- Keeps a rubber tube seal away from the steel teeth that grip the tube, and passes the clamping load between them into the housing.
- Datum: the plane of the seal's back, height 0. The seal's heel there is 7.35 mm outside, 4.8 mm inside, and pushes with 30 N at 10 bar.
- Housing round the ring: 7.4 mm at 0, opening to 8.2 at 1.1 mm height, then a 45° cone to an 8.8 mm bore.
- The toothed ring's rim, 8.1 to 8.7 mm diameter, rests at height 2.9 and is pressed down with 100 N at assembly.
- Its six teeth slope down and inward. Their root corners reach 8.0 mm diameter. The tips lie on a 3.7 mm circle at height 1.1, and swing out and down to 4.4 mm at height 0.8.
- A 3.9 to 4.1 mm tube comes down through the teeth and must find the seal.
- 0 to 60 °C; 1,000,000 a year.

The teeth need room that narrows downward, and the tube needs a funnel that does the same. One cone serves both: 8.0 mm at the top, where it clears the root corners, closing to 4.3 mm just above the seal. It stands about 34° to the axis, so a tube's end slides down it without meeting a step.

The 4.3 mm bore clears the largest tube and leaves the heel only 0.15 mm of gap round a 4.0 mm one.

Outside, the ring touches the housing only on the 45° cone, which centres it and takes the 100 N. Below that it stands clear, so the two tapers don't fight. Its top land is about 0.28 mm wide. The rim covers some 6 mm² of it, giving about 16 MPa at assembly, which acetal carries.

It is injection moulded in a two-plate tool, parted and gated at the 8.6 mm shoulder, with draft above and the cones releasing below.

The part in CadQuery (millimetres):

```python
"""Backing ring. The flat at z = 0 backs the seal, the shoulder centres in the body's seat, and the teeth swing into the cone."""

from math import radians, tan
import cadquery as cq

TUBE_D = 4
GUIDE_D = TUBE_D + 0.2
DRAFT = 0.6
SEAL_BORE_D = 7.4
FUNNEL_D, FUNNEL_ANGLE = 8.2, 20  # wider than the seal's free lip; beyond it the backing ring's seat rises at 45 degrees
SOCKET_D = 8.8
RING_D, RING_BORE_D, RING_H, RING_LAND, SPIGOT_PLAY = SOCKET_D - 0.2, GUIDE_D + 0.1, 2.9, 0.2, 0.1
RELIEF_D = 8  # clears the corners of the teeth's bends
FUNNEL_L = (FUNNEL_D - SEAL_BORE_D) / 2 / tan(radians(FUNNEL_ANGLE))
RING_SHOULDER = FUNNEL_L + (RING_D - FUNNEL_D) / 2


def taper(length, angle=DRAFT):
    """What a radius gains over this length."""
    return length * tan(radians(angle))


def backing_bore():
    """The backing ring's inside as (radius, z), from its flat up: one cone leads the tube to the seal."""
    return [(RING_BORE_D / 2, 0), (RING_BORE_D / 2, RING_LAND), (RELIEF_D / 2, RING_H)]


ring = (
    cq.Workplane("XZ")
    .polyline([
        *backing_bore(),
        (RING_D / 2 - taper(RING_H - RING_SHOULDER), RING_H),
        (RING_D / 2, RING_SHOULDER),
        (FUNNEL_D / 2 - SPIGOT_PLAY, FUNNEL_L - SPIGOT_PLAY),
        ((SEAL_BORE_D - SPIGOT_PLAY) / 2, 0),
    ])
    .close()
    .revolve(360, (0, 0, 0), (0, 1, 0))
)

result = ring
```
